Wheel and output shaft of a servo have to carry 3.38 N m at stall, plus up to 169 N sideways from the arm. Z = 0 is the underside. A 6 x 13 x 3.5 bearing on a fixed post fills Z = 0 to 3.5 inside the part. A 6 x 12 x 3 bearing holds the shaft from Z = 9.3, with a 6 x 1 O-ring above it up to Z = 13.6.

Arms fit a 25-tooth spline, 5.9 mm across, ending at Z = 18, with an M3 screw. The driving pinion has 13 teeth of module 0.4, shifted outward by half a module, 10.8 mm away, and offers teeth from Z = 1.7 to 6.5. The ratio is 41:13. From Z = 6.5 to 9, another gear leaves only 3.3 mm of radius. A sprung coupling, 9.6 x 5.6 x 1.4 mm, must be gripped from Z = 3.7. The quantity is 100,000 a year.

A blind pocket, a spline and a hollow hub in one small steel part would take many cuts, so the blank is metal injection moulded in 16MnCr5. The 41 teeth are hobbed afterwards, because sintering scatters by more than their backlash. They are then case hardened, and the bearing seats are ground.

The teeth are 4.5 mm wide, from Z = 1.7. The lower bearing's 12.99 mm seat leaves 1 mm under their roots. The pocket is 5.44 mm wide, so it squeezes the coupling's springs. Over it stays a 1 mm web, where the torque gives 3,380 / (2π x 3.2² x 1) = 53 MPa of shear.

A 6.4 mm collar passes the neighbouring gear, and the shaft then runs at 6 mm through bearing and seal. The spline has a 20-degree bevel at its end, and its grooves run out on a ramp of the same angle, so that the O-ring slides over them uncut.

The model, in CadQuery:

```python
"""Output gear. Origin under the hub."""

from math import acos, cos, degrees, pi, radians, sin, tan
import cadquery as cq

LEAD_IN = 0.3


class Gear:
    def __init__(self, module, teeth, shift, topped=0, backlash=0.02):   # topped: taken off the tip diameter, for a land of 0.3 to 0.4 modules
        self.module, self.teeth, self.shift = module, teeth, shift
        self.topped, self.backlash = topped, backlash


SHIFT, PRESSURE_ANGLE = 0.5, 20
OUTPUT_WHEEL = Gear(0.4, 41, -SHIFT, 0, 0.01)


def tip_d(gear):
    return round(gear.module * (gear.teeth + 2 + 2 * gear.shift) - gear.topped, 3)


def root_d(gear):
    return round(gear.module * (gear.teeth - 2.5 + 2 * gear.shift), 3)


class Bearing:
    def __init__(self, bore, outside, width):
        self.bore, self.outside, self.width = bore, outside, width


OUTPUT_Z, OUTPUT_T = 28.9, 4.5
SPLINE_TEETH, SPLINE_D, SPLINE_ROOT = 25, 5.9, 5.3                   # standard 25-tooth servo spline, 5.9 across, tapped M3
SHAFT_TOP, SHAFT_END_D = 45.2, 5.4
SEAL_LEAD, JOURNAL_TOP = 20, 40.9
SPLINE_L = SHAFT_TOP - JOURNAL_TOP
SHAFT_THREAD, SHAFT_THREAD_L, SHAFT_DRILL_L = 3, 7, 9                # depths
UPPER_BEARING, LOWER_BEARING = Bearing(6, 12, 3), Bearing(6, 13, 3.5)   # MR126 and 618/6
UPPER_BEARING_Z = 36.5
LOWER_BEARING_Z, LOWER_SEAT_D = 27.2, LOWER_BEARING.outside - 0.01    # in a hub under the wheel
OUTPUT_HUB_D, COLLAR_D, COLLAR_TOP = 14.8, 6.4, UPPER_BEARING_Z - 0.1
RELIEF_STEP, RELIEF_H = 1.4, 0.2                                      # only the outer rings meet their seats' floors
COUPLING_Z = LOWER_BEARING_Z + LOWER_BEARING.width + RELIEF_H
COUPLING_T, COUPLING_WALL, COUPLING_SPAN = 1.4, 0.8, 9.6
SLOT_L = 3.5
TOE_H = 0.25
TOE_GRIP = 0.08
COUPLING_L = SLOT_L + 2 * (COUPLING_WALL + TOE_H)
POCKET_L, POCKET_W, POCKET_H = COUPLING_L - 2 * TOE_GRIP, COUPLING_SPAN + 0.6, COUPLING_T + 0.1
EDGE_BREAK = 0.2


def polar(r, angle):
    return (r * cos(radians(angle)), r * sin(radians(angle)))


def turned(profile):
    """A solid turned about Z from its (radius, height) corners."""
    return cq.Workplane("XZ").polyline(profile).close().revolve(360, (0, 0), (0, 1))


def flank(gear, foot, tip, thin):
    """One involute flank between two diameters, as (radius, degrees from the tooth's middle)."""
    pressure = radians(PRESSURE_ANGLE)
    pitch_r = gear.module * gear.teeth / 2
    base_r = pitch_r * cos(pressure)
    half = (gear.module * (pi / 2 + 2 * gear.shift * tan(pressure)) - thin) / (2 * pitch_r) + tan(pressure) - pressure
    start = max(base_r, foot / 2)
    radii = [start + (tip / 2 - start) * share for share in (0, 0.25, 0.6, 1)]
    return [(r, degrees(half - tan(acos(base_r / r)) + acos(base_r / r))) for r in radii]


def teeth(gear, z):
    """The outline of a spur gear with rounded roots, a tooth on +X."""
    step = 360 / gear.teeth
    side = flank(gear, root_d(gear) + 0.6 * gear.module, tip_d(gear), gear.backlash)
    (foot_r, foot), (tip_r, land) = side[0], side[-1]
    outline = cq.Workplane("XY", origin=(0, 0, z)).moveTo(*polar(foot_r, -foot))
    for k in range(gear.teeth):
        middle = k * step
        outline = (
            outline
            .spline([polar(r, middle - angle) for r, angle in side[1:]], includeCurrent=True)
            .threePointArc(polar(tip_r, middle), polar(tip_r, middle + land))
            .spline([polar(r, middle + angle) for r, angle in side[-2::-1]], includeCurrent=True)
            .threePointArc(polar(root_d(gear) / 2, middle + step / 2), polar(foot_r, middle + step - foot))
        )
    return outline.close()


def all_round(side, count):
    """The corners of count straight-sided teeth, from one flank."""
    tooth = [(r, -angle) for r, angle in side] + side[::-1]
    return [polar(r, angle + k * 360 / count) for k in range(count) for r, angle in tooth]


def serration():
    """The 25-tooth spline: vee teeth with a small land at tip and root."""
    step = 360 / SPLINE_TEETH
    return all_round([(SPLINE_ROOT / 2, 0.42 * step), (SPLINE_D / 2, 0.1 * step)], SPLINE_TEETH)


def spline():
    """The shaft's splined end with its bevel, in the output gear's frame."""
    top = SHAFT_TOP - LOWER_BEARING_Z
    bevel = turned([
        (0, top - SPLINE_L),
        (SHAFT_END_D / 2 + SPLINE_L * tan(radians(SEAL_LEAD)), top - SPLINE_L),
        (SHAFT_END_D / 2, top),
        (0, top),
    ])
    return (
        cq.Workplane("XY", origin=(0, 0, top - SPLINE_L))
        .polyline(serration()).close()
        .extrude(SPLINE_L)
        .intersect(bevel)
    )


def shaft():
    """The hub, collar and journal, with the cone from the journal down into the spline's roots."""
    wheel_z = OUTPUT_Z - LOWER_BEARING_Z
    collar_top = COLLAR_TOP - LOWER_BEARING_Z
    journal_top = JOURNAL_TOP - LOWER_BEARING_Z
    journal, foot = UPPER_BEARING.bore, SPLINE_ROOT - EDGE_BREAK
    ramp_top = journal_top + (journal - foot) / (2 * tan(radians(SEAL_LEAD)))
    return turned([
        (0, 0),
        (OUTPUT_HUB_D / 2, 0),
        (OUTPUT_HUB_D / 2, wheel_z),
        (COLLAR_D / 2, wheel_z),
        (COLLAR_D / 2, collar_top),
        (journal / 2, collar_top),
        (journal / 2, journal_top),
        (foot / 2, ramp_top),
        (0, ramp_top),
    ])


def gear_hollow():
    """Under the output gear: the lower bearing's seat, a relief for its inner ring, and the coupling's pocket."""
    seat_r = LOWER_SEAT_D / 2
    relief_r = (LOWER_BEARING.outside - RELIEF_STEP) / 2
    relief_top = LOWER_BEARING.width + RELIEF_H
    seat = turned([
        (0, 0),
        (seat_r + LEAD_IN, 0),
        (seat_r, LEAD_IN),
        (seat_r, LOWER_BEARING.width),
        (relief_r, LOWER_BEARING.width),
        (relief_r, relief_top),
        (0, relief_top),
    ])
    pocket = (
        cq.Workplane("XY", origin=(0, 0, COUPLING_Z - LOWER_BEARING_Z))
        .rect(POCKET_L, POCKET_W)
        .extrude(POCKET_H)
        .edges("|Z").fillet(LEAD_IN)
    )
    return seat.union(pocket)


gear = (
    teeth(OUTPUT_WHEEL, OUTPUT_Z - LOWER_BEARING_Z)
    .extrude(OUTPUT_T)
    .union(shaft())
    .union(spline())
    .cut(gear_hollow())
)

# Tapped hole for the centre screw
result = (
    gear.faces(">Z").workplane(origin=(0, 0, 0))
    .cboreHole(SHAFT_THREAD - 0.5, SHAFT_THREAD, SHAFT_THREAD_L, SHAFT_DRILL_L)
)
```
